On a spraying quadcopter, this piece ties the upright side plate of the battery bay to the two horizontal frame plates, once on each side, so 8,000 are needed a year. Measured x forward and y outward from the aircraft's middle, and z from mid-height between the frame plates, those plates' inner faces lie at z ±27 with M4 holes at (-82, 123) and (-42, 141); the side plate's outer face stands at y 103, with M4 holes at x -16, z ±9, and 4.2 mm screws pass through at x -112, z ±9 into a partition beyond it. In a hard landing the side plate brings in 300 N, acting upward at x -326, and everything is splashed with pesticide and hosed down.

The bracket must turn a load far behind it into forces that the two frame plates can take. A channel does this in one piece: its web lies on the side plate and its flanges reach both frame plates. I laser-cut and fold it from 3 mm 5052-H32, which bends at a 4 mm inside radius, and anodise it against the spray.

The frame screws end at x -82, but a tongue 36 mm high carries the web back to x -121, so that it also catches the partition's screws. The two screw rows then stand 96 mm apart. The rear row sees 300 × (326 - 16) / 96 = 969 N, or 484 N a screw; a shorter web would raise that.

Sheet of 3 mm holds only four turns of an M4 thread, so the M4 places are 5.4 mm holes for clinch nuts. The shape is the same above and below its middle, so one part turned over serves both sides.

The part in CadQuery (millimetres):

```python
"""Tail bracket."""

import cadquery as cq

ARM_Z = 252
FRAME_GAP = 54
CLEAR = {2.9: 3.4, 3: 3.4, 4: 4.5, 4.2: 4.5, 5: 5.5, 6: 6.6}  # ISO 273 clearance holes
BAY_Y = 100
BAY_T = 3
THICK_R = 4
CLINCH_HOLE = 5.4
BRACKET_FLANGE = [(-100, 100), (-8, 100), (-8, 122, 3), (-34, 151, 6), (-48, 152, 8), (-100, 129, 4)]
BRACKET_SCREWS, BRACKET_TAIL = [(-82, 123), (-42, 141)], (-121, 18)
WEB_SCREWS = [(-16, ARM_Z - 9), (-16, ARM_Z + 9)]
PARTITION_SCREWS = [(-112, ARM_Z - 9), (-112, ARM_Z + 9), (-112, 312)]


def channel(back, tip, t, r):
    """A bent channel along x that fills the height between the plates."""
    outer = (
        cq.Workplane("XY", origin=(-130, back, 0))
        .box(130, tip - back, FRAME_GAP, centered=(False, False, True))
        .edges("|X and <Y").fillet(r + t)
    )
    inner = (
        cq.Workplane("XY", origin=(-130, back + t, 0))
        .box(130, tip - back, FRAME_GAP - 2 * t, centered=(False, False, True))
        .edges("|X and <Y").fillet(r)
    )
    return outer.cut(inner)


face, (tail, half) = BAY_Y + BAY_T, BRACKET_TAIL

flange = (
    cq.Workplane("XY", origin=(0, 0, -30))
    .polyline([c[:2] for c in BRACKET_FLANGE]).close()
    .extrude(60)
)
for x, y, r in BRACKET_FLANGE[2:]:
    flange = flange.edges(cq.selectors.BoxSelector((x - 1, y - 1, -1), (x + 1, y + 1, 1))).fillet(r)

tail_plate = (
    cq.Workplane("XZ", origin=(0, face, 0))
    .polyline([(-90, half), (tail, half), (tail, -half), (-90, -half)]).close()
    .extrude(-BAY_T)
    .edges("|Y and <X").fillet(4)
)

flange_holes = (
    cq.Workplane("XY", origin=(0, 0, -30))
    .pushPoints(BRACKET_SCREWS)
    .circle(CLINCH_HOLE / 2).extrude(60)
)
web_holes = (
    cq.Workplane("XZ", origin=(0, BAY_Y, 0))
    .pushPoints([(x, z - ARM_Z) for x, z in WEB_SCREWS])
    .circle(CLINCH_HOLE / 2).extrude(-10)
)
partition_holes = (
    cq.Workplane("XZ", origin=(0, BAY_Y, 0))
    .pushPoints([(x, z - ARM_Z) for x, z in PARTITION_SCREWS[:2]])
    .circle(CLEAR[4.2] / 2).extrude(-10)
)

result = (
    channel(face, 160, BAY_T, THICK_R)
    .intersect(flange)
    .union(tail_plate)
    .cut(flange_holes)
    .cut(web_holes)
    .cut(partition_holes)
)
```
